This cover closes the gear side of a robot vacuum's drive arm against hair and damp, 500,000 a year; positions are x/y in mm from the wheel axle, x toward the motor, and heights start at the joint. The body's rim is a belt round the circles (x/y/radius) 0/0/15.8, 41/−17.1/9.6 (hollow), 46.2/−3.7/4.4, 53.7/5.6/5.8, 44.3/14.5/13, 14.5/14.4/12.4 and −0.6/17.5/4, with a lip 0.9 high lying 1.15 inside it, bosses for 2.2 mm screws at −0.6/17.5 and 16.3/−8, another such screw arriving from behind at 41.5/−4.2, and a barb 7.6 to 9.4 high on the 13 mm corner, from 59° to 89° counterclockwise from x. The cover supports 2 mm pins at 44.2/13 and 29.7/5.9 and a 3 mm pin at 14.4/10.8 (65 N), all 10.7 high, whose gears end at 8.75, 8.75 and 4.8 beside the pin (the first two inside 4.5 mm recesses), and a 6 mm bush on the axle from 5 to 9.5, flanged 8 × 1.5 below (31 N); gears reach 9.7, the chassis leaves 14.

One moulding has to be lid and bearing plate at once. I choose ABS with a 1.6 mm wall, 12 mm high, which leaves 0.7 mm over the tallest gear. It is parted at the rim, so every boss draws straight; only the window for the barb needs a slide.

Bosses from the ceiling end 0.15 mm short of each gear and serve as its end stop. The seats of the 2 mm pins are slots, 0.2 mm longer toward the axle, because cover and body may shrink differently. The 3 mm pin carries most. Its gear ends lower, so its boss is longer and holds it over more than 5 mm, in a round bore 0.05 mm over the pin at the floor.

Six crush ribs grip the bush with 0.03 mm of press and spare its boss the hoop strain of a full ring. The front screws sink into 5.2 mm counterbores, and a boss at the lower wall takes the rear one. Toward the motor, where the gears are lower, the face slopes down at 28°.

CAD program (FreeCAD, mm):

```python
"""Gearbox cover, open side down. The joint lies at z = 4, so a height above the joint is z - 4."""

import math
import FreeCAD as App
import Part
from FreeCAD import Vector


def polar(radius, angle, about=(0, 0)):
    return (about[0] + radius * math.cos(math.radians(angle)), about[1] + radius * math.sin(math.radians(angle)))


def bearing(start, end):
    return math.degrees(math.atan2(end[1] - start[1], end[0] - start[0]))


def apex(a, to_a, b, to_b):
    """The point at given distances from a and b, on the left of the way from a to b."""
    span = math.dist(a, b)
    return polar(to_a, bearing(a, b) + math.degrees(math.acos((to_a**2 + span**2 - to_b**2) / (2 * to_a * span))), a)


def lean(height, angle):
    return height * math.tan(math.radians(angle))


WALL = 1.6
DRAFT = 1.0
FINE_DRAFT = 0.6  # bores, pin bosses and the rear screw's boss
LEAD_IN = 0.3
ROOT_FILLET = 0.5
ARM_LENGTH, ARM_ANGLE = 54, 6
AXLE = (0, 0)
MOTOR_AXIS = polar(ARM_LENGTH, ARM_ANGLE)
MESHES = [(0.5, 10, 38), (0.6, 14, 40), (0.8, 11, 29), (1, 11, 25)]
CENTRES = [m * (pinion + wheel) / 2 for m, pinion, wheel in MESHES]
PIN_1 = polar(CENTRES[0], 142, MOTOR_AXIS)
PIN_2 = polar(CENTRES[1], 206, PIN_1)
PIN_3 = apex(AXLE, CENTRES[3], PIN_2, CENTRES[2])
GEAR_3_Z = (8.8, 3.4, -8.1)
OUTPUT_HUB_Z = 8
PIN_D = 2
LONG_PIN_D = 3
PIN_TOP = 14.7
PIN_ROOM = 0.4
PIN_PLAY = 0.05
END_PLAY = 0.15
PIN_BOSS_R = 2
LONG_BOSS_R = 2.8
PIN_SEAT_Z = 12.9
PIN_SLOT = 0.2  # the cover's seats for the short pins are longer by this toward the axle, so that it may shrink more or less than the body
NOSE_D = 3
SHAFT_FLOAT = 0.2
CLIP = 0.6
GROOVE_PLAY = 0.05
CLIP_Z = OUTPUT_HUB_Z + END_PLAY + GROOVE_PLAY
BUSH_WALL = 1.5
BUSH_LENGTH = 4.5
BUSH_FLANGE = 1.5
BUSH_RIBS, BUSH_RIB_ARC, BUSH_PRESS, BUSH_ROOM = 6, 24, 0.03, 0.2  # crush ribs grip a bush, and keep the hoop strain of its boss under 0.5%
FRONT_BUSH_D = NOSE_D + 2 * BUSH_WALL
FRONT_BUSH_Z = CLIP_Z + CLIP + SHAFT_FLOAT
JOINT_Z = 4
LIP = 0.95
LIP_HEIGHT = 0.9
COVER_Z, CREASE_X, COVER_SLOPE, COVER_EDGE_R = 16, 49.8, 28, 0.5
COVER_SCREWS = [(-0.6, 17.5), (16.3, -8)]
COVER_TOP = [((2, 0.4), 14.5), ((41, -17.1), -10), ((46.2, -3.7), 4), (MOTOR_AXIS, 5.4), ((44.3, 14.5), 12.6), ((14.5, 14.4), 12), (COVER_SCREWS[0], 3.6)]
COVER_FLARE = 0.4
COVER_FOOT = [(AXLE, 15.8)] + [(centre, radius + COVER_FLARE) for centre, radius in COVER_TOP[1:]]
SCREW_PILOT = 1.65
SCREW_CLEAR = 2.5
SCREW_SEAT_Z = 13.6
COUNTERBORE_D = 5.2
COVER_BOSS_R = 3.5
NECK_SCREW_AT = (41.5, -4.2)
NECK_BOSS_R = 2.3
CORNER, CORNER_R = COVER_FOOT[4]  # the cover's large round corner
LATCH_ARC = (58, 90)
LATCH_Z = 11.6
LATCH_TOP = 13.4
LATCH_PLAY = 0.15


def belt(circles, z, inset=0.0):
    """The outline that a belt takes round circles, counterclockwise."""
    circles = [(centre, radius - inset) for centre, radius in circles]
    normals = [bearing(a, b) - math.degrees(math.acos((ra - rb) / math.dist(a, b))) for (a, ra), (b, rb) in zip(circles, circles[1:] + circles[:1])]
    edges = []
    for k, (centre, radius) in enumerate(circles):
        start, end = normals[k - 1], normals[k]
        sweep = (end - start) % 360 - (360 if radius < 0 else 0)
        arc = [Vector(*polar(radius, start + sweep * share, centre), z) for share in (0, 0.5, 1)]
        edges.append(Part.Arc(*arc).toShape())
        following, next_radius = circles[(k + 1) % len(circles)]
        edges.append(Part.LineSegment(arc[2], Vector(*polar(next_radius, end, following), z)).toShape())
    return Part.Wire(edges)


def boss(radius, top, foot, draft, centre=(0, 0)):
    """A round boss that hangs from top down to foot, narrowing by the draft."""
    return Part.makeCone(radius - lean(top - foot, draft), radius, top - foot, Vector(*centre, foot))


def bore(diameter, mouth, floor, centre=(0, 0), draft=0.0):
    """A hole with a lead-in at its mouth; the diameter holds at the floor."""
    way, top = math.copysign(1, floor - mouth), diameter / 2 + lean(abs(floor - mouth), draft)
    corners = [(0, mouth), (top + LEAD_IN, mouth), (top, mouth + way * LEAD_IN), (diameter / 2, floor), (0, floor), (0, mouth)]
    section = Part.Face(Part.makePolygon([Vector(centre[0] + r, centre[1], z) for r, z in corners]))
    return section.revolve(Vector(*centre, 0), Vector(0, 0, 1), 360)


def bush_seat(diameter, mouth, floor):
    """The room for a bush on the axle: a bore with a lead-in, relieved between its crush ribs."""
    height = floor - mouth
    radius, inset = (diameter + BUSH_ROOM) / 2, lean(height, FINE_DRAFT)
    cone = Part.makeCone(radius, radius - inset, height, Vector(0, 0, mouth))
    half = 180 / BUSH_RIBS - BUSH_RIB_ARC / 2
    reliefs = []
    for k in range(BUSH_RIBS):
        middle = (k + 0.5) * 360 / BUSH_RIBS
        start, end = middle - half, middle + half
        corners = [polar(diameter / 4, start), polar(diameter, start), polar(diameter, end), polar(diameter / 4, end), polar(diameter / 4, start)]
        wedge = Part.Face(Part.makePolygon([Vector(*corner, mouth) for corner in corners]))
        # leaning outward, so that both flanks draw in by the draft
        shift = polar(inset / math.sin(math.radians(half)), middle)
        reliefs.append(cone.common(wedge.extrude(Vector(*shift, height))))
    return bore(diameter - BUSH_PRESS, mouth, floor).fuse(reliefs).removeSplitter()


def neck_boss(z, room=0.0):
    """The outline of the cover's boss for the neck screw, which runs into the lower wall."""
    x, y = NECK_SCREW_AT
    radius = NECK_BOSS_R + room
    low = y - 2 * NECK_BOSS_R
    right, left = Vector(x + radius, y, z), Vector(x - radius, y, z)
    low_left, low_right = Vector(x - radius, low, z), Vector(x + radius, low, z)
    return Part.Wire([
        Part.Arc(right, Vector(x, y + radius, z), left).toShape(),
        Part.LineSegment(left, low_left).toShape(),
        Part.LineSegment(low_left, low_right).toShape(),
        Part.LineSegment(low_right, right).toShape(),
    ])


def latch_lane(z, height):
    """The strip from the latch's barb out through the cover's upper wall."""
    x, y = CORNER
    length = 0.2 + (CORNER_R - 1) * math.cos(math.radians(LATCH_ARC[0]))
    return Part.makeBox(length, 2.5 * CORNER_R, height, Vector(x - 0.2, y + CORNER_R / 2, z))


def slope_cut(inset):
    """What lies over the cover's sloping end."""
    x, z = CREASE_X - lean(inset, COVER_SLOPE / 2), COVER_Z - inset
    corners = [(x - 2, z + lean(2, COVER_SLOPE)), (x + 15, z - lean(15, COVER_SLOPE)), (x + 15, z + 2), (x - 2, z + lean(2, COVER_SLOPE))]
    return Part.Face(Part.makePolygon([Vector(px, -40, pz) for px, pz in corners])).extrude(Vector(0, 80, 0))


def crown_edges(solid):
    """The edges round the cover's face and its slope, without the crease between them."""
    face, slope = [side.Edges for side in solid.Faces if isinstance(side.Surface, Part.Plane) and side.normalAt(0, 0).z > 0.5]
    edges = [e for e in face if not any(e.isSame(other) for other in slope)]
    edges += [e for e in slope if not any(e.isSame(other) for other in face)]
    return sorted(edges, key=lambda e: e.CenterOfMass.x)


ceiling = COVER_Z - WALL
share = WALL / (COVER_Z - JOINT_Z)
inner_top = [((a[0] + (b[0] - a[0]) * share, a[1] + (b[1] - a[1]) * share), ra + (rb - ra) * share) for (a, ra), (b, rb) in zip(COVER_TOP, COVER_FOOT)]
room = Part.makeLoft([belt(COVER_FOOT, JOINT_Z, WALL), belt(inner_top, ceiling, WALL)], True, True)
room = room.cut(slope_cut(WALL))
room = room.makeFillet(ROOT_FILLET, crown_edges(room))
lip_height = LIP_HEIGHT + 0.1
lip = Part.makeLoft([belt(COVER_FOOT, JOINT_Z, LIP), belt(COVER_FOOT, JOINT_Z + lip_height, LIP + lean(lip_height, 4 * DRAFT))], True, True)
room = room.fuse(lip).removeSplitter()
for screw in COVER_SCREWS:
    room = room.cut(boss(COVER_BOSS_R + 0.2, ceiling, JOINT_Z, DRAFT, screw))
room = room.cut(Part.makeLoft([neck_boss(JOINT_Z, 0.1 - lean(ceiling - JOINT_Z, FINE_DRAFT)), neck_boss(ceiling, 0.1)], True, True))

cover = Part.makeLoft([belt(COVER_FOOT, JOINT_Z), belt(COVER_TOP, COVER_Z)], True, True)
cover = cover.cut(slope_cut(0))
cover = cover.makeFillet(COVER_EDGE_R, crown_edges(cover))
cover = cover.cut(room)
cover = cover.cut(latch_lane(LATCH_Z - LATCH_PLAY, LATCH_TOP - LATCH_Z + LATCH_PLAY))  # window for the latch

# Screws
for screw in COVER_SCREWS:
    cover = cover.cut(Part.makeCylinder(COUNTERBORE_D / 2, COVER_Z, Vector(*screw, SCREW_SEAT_Z)))
    cover = cover.cut(bore(SCREW_CLEAR, JOINT_Z, SCREW_SEAT_Z, screw, FINE_DRAFT))
cover = cover.cut(bore(SCREW_PILOT, JOINT_Z, ceiling - 1, NECK_SCREW_AT, FINE_DRAFT))

# Seats of the pins and the front bush
for pin in (PIN_1, PIN_2):
    cover = cover.fuse(boss(PIN_BOSS_R, ceiling, PIN_SEAT_Z, FINE_DRAFT, pin)).removeSplitter()
    ends = [(polar(offset, bearing(AXLE, pin), pin), (PIN_D + PIN_PLAY) / 2) for offset in (PIN_SLOT / 2, -PIN_SLOT / 2)]
    slot = Part.Face(belt(ends, PIN_SEAT_Z)).extrude(Vector(0, 0, PIN_TOP + PIN_ROOM - PIN_SEAT_Z))
    cover = cover.cut(slot)
    cover = cover.cut(bore(PIN_D - PIN_PLAY, PIN_SEAT_Z, PIN_TOP, pin))
thrust = GEAR_3_Z[0] + END_PLAY
cover = cover.fuse(boss(LONG_BOSS_R, ceiling, thrust, FINE_DRAFT, PIN_3)).removeSplitter()
cover = cover.cut(bore(LONG_PIN_D + PIN_PLAY, thrust, PIN_TOP + PIN_ROOM, PIN_3, FINE_DRAFT))
seat = FRONT_BUSH_Z + BUSH_FLANGE
cover = cover.fuse(boss(FRONT_BUSH_D / 2 + WALL, ceiling, seat, DRAFT)).removeSplitter()
cover = cover.cut(bush_seat(FRONT_BUSH_D, seat, FRONT_BUSH_Z + BUSH_LENGTH + 0.1))
nose_r = FRONT_BUSH_D / 2 - 0.5
cover = cover.cut(Part.makeCone(nose_r, nose_r - lean(WALL, DRAFT), WALL, Vector(0, 0, ceiling - WALL)))

result = cover.removeSplitter()
Part.show(result)
```
